- A lip seal at a robot's elbow needs a hard running surface on a soft aluminium neck. This part provides it and can be renewed.
- Neck: 110 mm ± 0.02, with a shoulder 24 mm in front of the bearing's face, which is the datum.
- Seal: for a 115 mm shaft, from 2 to 15 mm in front of the datum. The neck enters it bearing end first.
- The seal stands still; the neck turns up to 360°/s, both ways.
- There is no room for screws or a clamp, and the part must not slip on the neck from 5 to 60 °C.
- Grease inside, dust and oil mist outside.
- 40 a year.

The seal's lip would wear a groove in aluminium. I turn a sleeve from C45, harden it, and grind the track and the bore. The lip runs at π × 0.115 × 1 = 0.36 m/s, which is slow.

The wall is 2.5 mm, from 110 to 115 mm. The sleeve is 22 mm long. It bears against the neck's shoulder and ends 2 mm short of the bearing.

The bore is 109.92 mm, held to ±0.011. With the neck's own band, at least 0.049 mm of press remains at 20 °C. Aluminium shrinks more than steel, which costs about 0.017 mm at 5 °C. Pressing also flattens the roughness of both surfaces: about 0.8 × (0.003 + 0.006) = 0.007 mm for a ground bore on a turned neck. At the worst sizes that leaves about 0.025 mm of press at 5 °C, and the grip in the cold still has to be tested. With a bore of 109.95 mm the cold would leave only 0.002 mm, less than the flattening takes, and the sleeve could slip. At 60 °C the press grows. Even on a rigid neck the sleeve would see no more than about 300 MPa, which hardened C45 bears.

A 1.2 mm chamfer outside, at the bearing end, spreads the seal's lip as the neck enters. A small lead-in at the bore's other end starts the press.

CAD program (CadQuery, mm):

```python
"""Seal sleeve. Z runs along the neck, away from the bearing, whose face (the datum) lies at z = 180."""

import cadquery as cq

PRESS = 0.08  # allows for the neck, which shrinks more than the sleeve in the cold
NECK_D = 110
NECK_X = 204
TRACK_D = 115
TRACK_L = 22
LEAD_IN = 0.5

result = (
    cq.Workplane("XY", origin=(0, 0, NECK_X - TRACK_L))
    .circle(TRACK_D / 2)
    .circle((NECK_D - PRESS) / 2)
    .extrude(TRACK_L)
    .faces("<Z")
    .edges(cq.selectors.RadiusNthSelector(-1))
    .chamfer(1.2)
    .faces(">Z")
    .edges(cq.selectors.RadiusNthSelector(0))
    .chamfer(LEAD_IN)
)
```
